We need the middle body of a hobby servo, 200,000 a year. Datum: centre of its lower rim, z up. A 40.5 × 20 lid meets it at z 0. A cover, 38.1 × 17.6 inside, meets it at z 20.1. Four 2 mm screws pass at (±18, ±7.75).

From below come:
- a motor at x −10.15, 17 across, face at z 17.7, with a 5 mm boss, M1.6 threads at y ±5.4, a 1.5 vent hole 5.4 outboard and a 3.8 pinion that ends at z 21.55;
- a potentiometer at x 10.25, 11 square and 4.6 deep, same face height, with a 5.5 bush and 4 mm shaft, clamped by a 2 × 5 screw with a 7 mm flange;
- a 17.2 wide board, top z 4.8, and a 6.2 × 3.3 grommet neck at the +x end, z −0.2.

Above turn:
- the output's bearing, bore 6, underside z 21.7, loaded with 165 N;
- a 15.4 wheel at x −1.15, z 20.45 to 21.25, slid in sideways to mesh with the motor's pinion;
- a drum round the motor's axis, bore 7.6, from z 21.7, inside top z 25.45; round its foot runs wheel 2, 15.4 across, z 21.7 to 22.8.

3 × 1.7 pin bushes top out at z 20.2 (x −1.15) and 25.2 (x −10.15).

One piece has to hold every axis from below, so a single moulding in PBT-GF30 sets the centre distances; the glass keeps it stiff under the bearing's 165 N. Walls and deck are 1.2, with 2.4 at the motor's and potentiometer's seats.

The upper bush stands right over the motor's pinion. A hood carries it, 7 across at the foot and 4.8 above, which fits inside the drum. It is open toward the wheel. The motor's hole, 5.1 across, runs on up to the hood's roof and is wider than the 4.8 roof, so a straight core forms the underside without a slide.

Lips 2 high centre the cover. They leave a gap of 20 in the long sides, through which the 15.4 wheel slides, and a curved fence stops it over its bush. A peg in the vent hole keys the motor. The bearing's post is 5.98 across and bored 4.2 for the potentiometer's shaft.

The part in CadQuery (millimetres):

```python
"""Middle case."""

import math
import cadquery as cq

CASE_L, CASE_W, CASE_R = 40.5, 20, 1
LID_H, MIDDLE_H = 5.4, 20.1
SEAM_BREAK = 0.1  # on the rims' outer edges: each seam shows as a fine line
ROOT_R, ROOM_CORNER_R = 0.3, 0.6  # inside corners
WALL = 1.2
DRAFT, LOW_DRAFT, LEAD_DRAFT = 0.6, 1.5, 6  # degrees: tall walls, low steps, lips that lead in
FIT = 0.05  # play a side where mouldings locate each other
LEAD_IN = 0.3
SCREW_X, SCREW_Y = 18, 7.75
SCREW_D = 2
SCREW_HEAD_H = 1.7
SCREW_HOLE_D = 2.2
PILOT_D = 1.6
POST_R = 2.2
HEAD_RECESS_H = 0.7
LID_Z = SCREW_HEAD_H - HEAD_RECESS_H
SEAM_Z = LID_Z + LID_H  # this part's z 0, above the floor that the servo stands on; BOARD_Z and GROMMET_Z count from that floor too
MESH_1 = (0.3, 10, 50, 0.4)  # motor to gear 1; 0.3 is the finest hob
MESH_4 = (0.4, 16, 41, 0.15)  # gear 3 to output


def wheel_of(mesh):
    return mesh[0], mesh[2], -mesh[3]


def tip_d(module, teeth, shift):
    return module * (teeth + 2 + 2 * shift)


def centres(mesh):
    return mesh[0] * (mesh[1] + mesh[2]) / 2


OUTPUT_X = CASE_L / 2 - 10
CENTRE_X = OUTPUT_X - centres(MESH_4)
MOTOR_X = CENTRE_X - centres(MESH_1)  # the outer pin stands in line with the motor
DECK_BUSH_D = 3
DECK_BUSH_L = 1.7
BUSH_PROUD, BUSH_WALL = 0.1, 1  # the bushes stand out of their bosses
BUSH_TAPER, BUSH_TAPER_L, BUSH_MOUTH = 0.1, 0.2, 0.1  # lead-ins on the bush's foot and at its pocket's mouth
BUSH_PRESS = 0.03  # interference on the diameter, under a knurl
HOOD_D, HOOD_FRONT, HOOD_H, HOOD_ROOF_Z, HOOD_ROOF_D, HOOD_Z = 7, 0.6, 2.8, 1.7, 4.8, 5
NEST_PLAY, NEST_T, NEST_H, NEST_ARC = 0.2, 0.85, 1.2, 70  # a curved fence that stops gear 1 over its bush
OUTPUT_Z = 1.6
LOWER_BEARING = (6, 10, 2.5)  # MR106: bore, outside, width; it bears 218 N at rest and carries 165 at stall
SEAT_PLAY = 0.02  # the inner rings slide on
SEAT_DROP = 2.4  # the motor's and potentiometer's seats, under the deck's top
MOTOR_BOSS_D = 5
MOTOR_KEY_X, MOTOR_KEY_D, MOTOR_KEY_H = -5.4, 1.5, 1  # a peg in the vent hole of its face lets it seat one way only
MOTOR_SCREW_Y = 5.4
MOTOR_SCREW_HOLE = 1.8
MOTOR_SCREW_HEAD_D = 3.2
MOTOR_SCREW_SINK = 0.4
POT_W = 11
POT_H = 4.6
POT_BUSH_D = 5.5
POT_SHAFT_HOLE, POT_CHEEK_L, POT_CHEEK_DROP, POT_BOSS_D = 4.2, 8, 5, 4
POT_CORE_PITCH, POT_CORE_D = 7.2, 2  # four pockets core its seat
POT_SCREW_X = OUTPUT_X - POT_W / 2 - POT_BOSS_D / 2 - 2 * FIT
POT_BOSS_SHORT = 0.15  # so that the screw's flange bears on the potentiometer before it meets the boss
JOURNAL_FOOT_D, JOURNAL_SHORT = 6.7, 0.1
LIP_T = 0.95
LIP_END_X = 15.4
LIP_END_Y = 5
DECK_LIP_H, DECK_LIP_GAP = 2, 2.7  # they centre the cover before the pins meet its bushes, and stand back round wheel 2
BOARD_T = 1
BOARD_Z = SEAM_Z + 3.8
BOARD_RIB_X, BOARD_RIB_T, BOARD_RIB_H, BOARD_PLAY = (0.6, 12), 1, 1.1, 0.2
GROMMET_Z = SEAM_Z - 0.2
GROMMET_R = 0.5
GROMMET_NOTCH = (5.9, 2.8)  # lid and middle case squeeze the neck onto the lead, which relieves its joints
CORNERS = [(sx * SCREW_X, sy * SCREW_Y) for sx in (-1, 1) for sy in (-1, 1)]


def lean(height, angle=DRAFT):
    return height * math.tan(math.radians(angle))


def turned(*points):
    """A solid of revolution about z from its half section, given as (diameter, z)."""
    return cq.Workplane("XZ").polyline([(d / 2, z) for d, z in points]).close().revolve(360, (0, 0, 0), (0, 1, 0))


def peg(d, start, end, angle=DRAFT):
    """A round boss or core pin, d across at its root, that narrows from start to end."""
    return turned((0, start), (d, start), (d - 2 * lean(abs(end - start), angle), end), (0, end))


def drafted(outline, z, height, angle=DRAFT):
    """A solid from level z upward, or downward by a negative height, narrowing as it goes; outline gives its plan for an inset."""
    far = outline(lean(abs(height), angle)).moved(cq.Location((0, 0, height)))
    return cq.Workplane("XY").placeSketch(outline(0), far).loft(ruled=True).translate((0, 0, z))


def rounded(length, width, r):
    return cq.Sketch().rect(length, width).vertices().fillet(r)


def case_outline(inset=0):
    return rounded(CASE_L - 2 * inset, CASE_W - 2 * inset, CASE_R - inset)


def room_outline(inset=0):
    """The inside of the case walls, less the four corner posts."""
    x, y = CASE_L / 2 - WALL - inset, CASE_W / 2 - WALL - inset
    px, py = SCREW_X - POST_R - inset, SCREW_Y - POST_R - inset
    points = [(x, -py), (x, py), (px, py), (px, y), (-px, y), (-px, py), (-x, py),
              (-x, -py), (-px, -py), (-px, -y), (px, -y), (px, -py), (x, -py)]
    posts = cq.selectors.BoxSelector((-SCREW_X, -SCREW_Y, -1), (SCREW_X, SCREW_Y, 1))
    return (
        cq.Sketch()
        .polygon(points)
        .vertices(">X or <X or >Y or <Y")
        .fillet(ROOM_CORNER_R - inset)
        .reset()
        .vertices(posts)
        .fillet(POST_R + inset)
        .reset()
    )


def bush_pocket(d, length, mouth, way):
    """The pocket of a bush, sunk downward (way -1) or upward (1) from its mouth; it follows the bush's tapered foot."""
    seat, floor = d - BUSH_PRESS, mouth + way * (length - BUSH_PROUD)
    return turned((0, mouth), (seat + 2 * BUSH_MOUTH, mouth), (seat, mouth + way * BUSH_MOUTH), (seat, floor - way * BUSH_TAPER_L),
                  (d - 2 * BUSH_TAPER, floor), (0, floor))


def drafted_lips(z, windows, height, angle=DRAFT):
    """Lips and ribs: each (x0, x1, y0, y1) in plan and its mirror across the centre line."""
    body = cq.Workplane("XY", origin=(0, 0, z))
    for x0, x1, y0, y1 in windows:
        places = list({((x0 + x1) / 2, side * (y0 + y1) / 2) for side in (-1, 1)})
        body = body.pushPoints(places).rect(x1 - x0, y1 - y0).extrude(height, taper=angle)
    return body


def drafted_slot(x, z, length, d, turn, height, angle=LOW_DRAFT):
    """A drafted slot, length overall, about (x, 0)."""
    inset = 2 * lean(abs(height), angle)
    return (
        cq.Workplane("XY", origin=(x, 0, z))
        .slot2D(length, d, turn)
        .workplane(offset=height)
        .slot2D(length - inset, d - inset, turn)
        .loft(ruled=True)
    )


def grommet_notch(z):
    """The opening for the grommet's neck, in a piece whose origin lies z above the floor."""
    return (
        cq.Workplane("XY")
        .box(2 * (WALL + LEAD_IN), *GROMMET_NOTCH)
        .edges("|X")
        .fillet(GROMMET_R)
        .translate((CASE_L / 2, 0, GROMMET_Z - z))
    )


def motor_pocket():
    """The bore that centres the motor's boss and runs on under the hood, round the pinion."""
    return peg(MOTOR_BOSS_D + 2 * FIT, MIDDLE_H - SEAT_DROP, MIDDLE_H + HOOD_ROOF_Z)


def screw_way():
    """The way of a case screw through the middle case, cored from both ends."""
    wide = SCREW_HOLE_D + 2 * lean(MIDDLE_H / 2)
    return turned((0, 0), (wide, 0), (SCREW_HOLE_D, MIDDLE_H / 2), (wide, MIDDLE_H), (0, MIDDLE_H))


deck, under, seat = MIDDLE_H, MIDDLE_H - WALL, MIDDLE_H - SEAT_DROP
inner_x, inner_y = CASE_L / 2 - WALL - FIT, CASE_W / 2 - WALL - FIT
middle = drafted(case_outline, 0, deck).faces(">Z").edges().chamfer(SEAM_BREAK)
room = drafted(room_outline, 0, under).faces(">Z").edges().fillet(ROOT_R)
middle = middle.cut(room).cut(grommet_notch(SEAM_Z))

# lips that locate the cover, with a gap through which gear 1 slides in, and the fence that stops it
wheel_r = tip_d(*wheel_of(MESH_1)) / 2
lips = [(-LIP_END_X, MOTOR_X - DECK_LIP_GAP, inner_y - LIP_T, inner_y), (CENTRE_X + wheel_r + 2 * LEAD_IN, LIP_END_X, inner_y - LIP_T, inner_y),
        (-inner_x, LIP_T - inner_x, DECK_LIP_GAP, LIP_END_Y), (inner_x - LIP_T, inner_x, -LIP_END_Y, LIP_END_Y)]
middle = middle.union(drafted_lips(deck, lips, DECK_LIP_H, LEAD_DRAFT))


def nest_outline(inset=0):
    """The fence in plan, about the axis of gear 1."""
    r, t = wheel_r + NEST_PLAY + NEST_T / 2, NEST_T / 2 - inset
    start, end = 90 - NEST_ARC / 2, 90 + NEST_ARC / 2
    tips = [(r * math.cos(math.radians(a)), r * math.sin(math.radians(a))) for a in (start, end)]
    return (
        cq.Sketch()
        .arc((0, 0), r + t, start, NEST_ARC)
        .arc(tips[1], t, end, 180)
        .arc((0, 0), r - t, end, -NEST_ARC)
        .arc(tips[0], t, start + 180, 180)
        .assemble()
    )


middle = middle.union(drafted(nest_outline, deck, NEST_H, LOW_DRAFT).translate((CENTRE_X, 0, 0)))

# hood over the motor's pinion, open toward gear 1; it carries the outer pin's bush
hood_front = (
    cq.Workplane("XZ")
    .polyline([(HOOD_FRONT, deck), (HOOD_D, deck), (HOOD_D, deck + HOOD_H), (HOOD_FRONT - lean(HOOD_H), deck + HOOD_H)])
    .close()
    .extrude(HOOD_D, both=True)
)
hood = peg(HOOD_D, deck, deck + HOOD_H).cut(hood_front)
middle = (
    middle.union(hood.translate((MOTOR_X, 0, 0)))
    .union(peg(HOOD_ROOF_D, deck + HOOD_ROOF_Z, deck + HOOD_Z).translate((MOTOR_X, 0, 0)))
    .cut(bush_pocket(DECK_BUSH_D, DECK_BUSH_L, deck + HOOD_Z, -1).translate((MOTOR_X, 0, 0)))
)

# the motor's seat with its peg, and the boss under the centre pin
screw_boss_d, key_boss_d = MOTOR_SCREW_HOLE + 2 * LIP_T, MOTOR_KEY_D + 2 * LEAD_IN
middle = (
    middle.union(peg(MOTOR_BOSS_D + 2 * WALL, under, seat, LOW_DRAFT).translate((MOTOR_X, 0, 0)))
    .union(drafted_slot(MOTOR_X, under, 2 * MOTOR_SCREW_Y + screw_boss_d, screw_boss_d, 90, seat - under))
    .union(drafted_slot(MOTOR_X + MOTOR_KEY_X / 2, under, key_boss_d - MOTOR_KEY_X, key_boss_d, 0, seat - under))
    .union(peg(DECK_BUSH_D + 2 * BUSH_WALL, under, seat, LOW_DRAFT).translate((CENTRE_X, 0, 0)))
    .union(peg(MOTOR_KEY_D - FIT, seat, seat - MOTOR_KEY_H, 2 * LEAD_DRAFT).translate((MOTOR_X + MOTOR_KEY_X, 0, 0)))
)


# the potentiometer's seat, over its whole face, so that the screw's flange clamps it flat
def pad_outline(inset=0):
    side = POT_W + 2 * LEAD_IN - 2 * inset
    return rounded(side, side, ROOM_CORNER_R - inset)


pad = drafted(pad_outline, under, seat - under, LOW_DRAFT)
for sx in (-1, 1):
    for sy in (-1, 1):
        core = peg(POT_CORE_D, under, seat, -LOW_DRAFT)  # it widens toward the seat
        pad = pad.cut(core.translate((sx * POT_CORE_PITCH / 2, sy * POT_CORE_PITCH / 2, 0)))
middle = middle.union(pad.translate((OUTPUT_X, 0, 0)))

middle = middle.cut(motor_pocket().translate((MOTOR_X, 0, 0)))
motor_screw = (
    cq.Workplane("XY")
    .circle(MOTOR_SCREW_HOLE / 2)
    .extrude(SEAT_DROP)
    .union(peg(MOTOR_SCREW_HEAD_D + 4 * FIT, SEAT_DROP, SEAT_DROP - MOTOR_SCREW_SINK, LOW_DRAFT))
)
for y in (MOTOR_SCREW_Y, -MOTOR_SCREW_Y):
    middle = middle.cut(motor_screw.translate((MOTOR_X, y, seat)))
middle = middle.cut(bush_pocket(DECK_BUSH_D, DECK_BUSH_L, deck, -1).translate((CENTRE_X, 0, 0)))

# journal of the lower bearing, bored for the potentiometer's bush and shaft
journal, foot = LOWER_BEARING[0] - SEAT_PLAY, deck + OUTPUT_Z
top, bush = foot + LOWER_BEARING[2] - JOURNAL_SHORT, POT_BUSH_D + SEAT_PLAY
journal_post = turned((0, foot), (journal, foot), (journal, top - LEAD_IN), (journal - LEAD_IN, top), (0, top))
journal_bore = turned((0, seat), (bush + LEAD_IN, seat), (bush, seat + LEAD_IN), (bush, under), (POT_SHAFT_HOLE + 2 * lean(top - under), under),
                      (POT_SHAFT_HOLE, top), (0, top))
middle = (
    middle.union(peg(JOURNAL_FOOT_D, deck, foot, LOW_DRAFT).translate((OUTPUT_X, 0, 0)))
    .union(journal_post.translate((OUTPUT_X, 0, 0)))
    .cut(journal_bore.translate((OUTPUT_X, 0, 0)))
)

# cheeks that key the potentiometer, and the boss of its screw
cheek = POT_W / 2 + FIT
cheeks = [(OUTPUT_X - POT_CHEEK_L / 2, OUTPUT_X + POT_CHEEK_L / 2, cheek, cheek + LIP_T)]
back = seat - POT_H + POT_BOSS_SHORT
pilot = turned((0, back), (SCREW_D, back), (PILOT_D, back + LEAD_IN), (PILOT_D - 2 * lean(under - back), under), (0, under))
middle = (
    middle.union(drafted_lips(under, cheeks, WALL - POT_CHEEK_DROP))
    .union(peg(POT_BOSS_D, under, back).translate((POT_SCREW_X, 0, 0)))
    .cut(pilot.translate((POT_SCREW_X, 0, 0)))
)

# four ribs that keep the board down on the lid's rails
ribs = [(x - BOARD_RIB_T / 2 - lean(under), x + BOARD_RIB_T / 2 + lean(under), inner_y - BOARD_RIB_H, inner_y + WALL / 2) for x in BOARD_RIB_X]
middle = middle.union(drafted_lips(under, ribs, BOARD_Z + BOARD_T + BOARD_PLAY - SEAM_Z - under))
for x, y in CORNERS:
    middle = middle.cut(screw_way().translate((x, y, 0)))

result = middle
```
